An electric bench lift has two identical plates: one is the platform, the other the base. Positions are from the plate's centre.

- A hotplate with a 260 x 260 mm base must stand wholly on the outer face, with nothing projecting.
- The inner face rests on two aluminium rails. Each has a flat leg 3 mm thick and 240 mm long, from x = 98 to 123 mm on either side. The rails have 4.5 mm holes for M4 at x = ±112, y = ±111 mm. The screws are DIN 965, with a 90 degree head 7.5 mm across and 2.2 mm high.
- As the base it takes four stick-on rubber feet, 30 mm across, on the outer face at x and y = ±126 mm.
- A motor moves down past the edge at -y, so nothing may lie beyond 151 mm there.
- Load: 30 kg in the middle, carried across to the rails.
- Mass 0.8 kg or less.
- Dry laboratory, wiped with a damp cloth.
- 2,000 a year.

The feet reach 141 mm from the centre and the motor leaves 151 mm, so I make the plate 300 mm square. That also gives the hotplate a 20 mm margin all round.

Mass settles the material: at 2.66 mm thick, aluminium 5052-H32 weighs 0.64 kg, and steel would weigh 1.9 kg. Taken as a full-width strip over the 196 mm between the rails, the plate sees 294 N x 196 / 4 = 14.4 N m on 354 mm³, or 41 MPa.

The outer face must stay clear, so the four M4 screws are countersunk, 8.4 mm across at 90 degrees. Each countersink is 1.95 mm deep and leaves 0.7 mm of metal round the 4.5 mm hole. A 2 mm sheet would leave almost nothing.

The outline and holes are laser cut, with no tool to pay for, and the corners are rounded to 1.5 mm. Anodising protects the face from wiping.

The model, in FreeCAD:

```python
"""Plate."""

import FreeCAD as App
import Part
from FreeCAD import Vector

PLATE, PLATE_T, PLATE_R = 300, 2.66, 1.5
BOLT_X = 112
BOLT_Y = 111
BOLT_D = 4
BOLT_HEAD_H = 2.2
M4_CLEAR = 4.5
BOLT_SINK = BOLT_D + 2 * BOLT_HEAD_H  # takes the head's whole cone, so that it lies flush

plate = Part.makeBox(PLATE, PLATE, PLATE_T, Vector(-PLATE / 2, -PLATE / 2, 0))
corners = [e for e in plate.Edges if abs(e.tangentAt(e.FirstParameter).z) > 0.9]
plate = plate.makeFillet(PLATE_R, corners)

sink_h = BOLT_SINK / 2  # 90 degree countersink, down to its tip
for x in (-BOLT_X, BOLT_X):
    for y in (-BOLT_Y, BOLT_Y):
        hole = Part.makeCylinder(M4_CLEAR / 2, PLATE_T + 2, Vector(x, y, -1))
        sink = Part.makeCone(0, BOLT_SINK / 2, sink_h, Vector(x, y, PLATE_T - sink_h))
        plate = plate.cut(hole).cut(sink)

result = plate
Part.show(result)
```
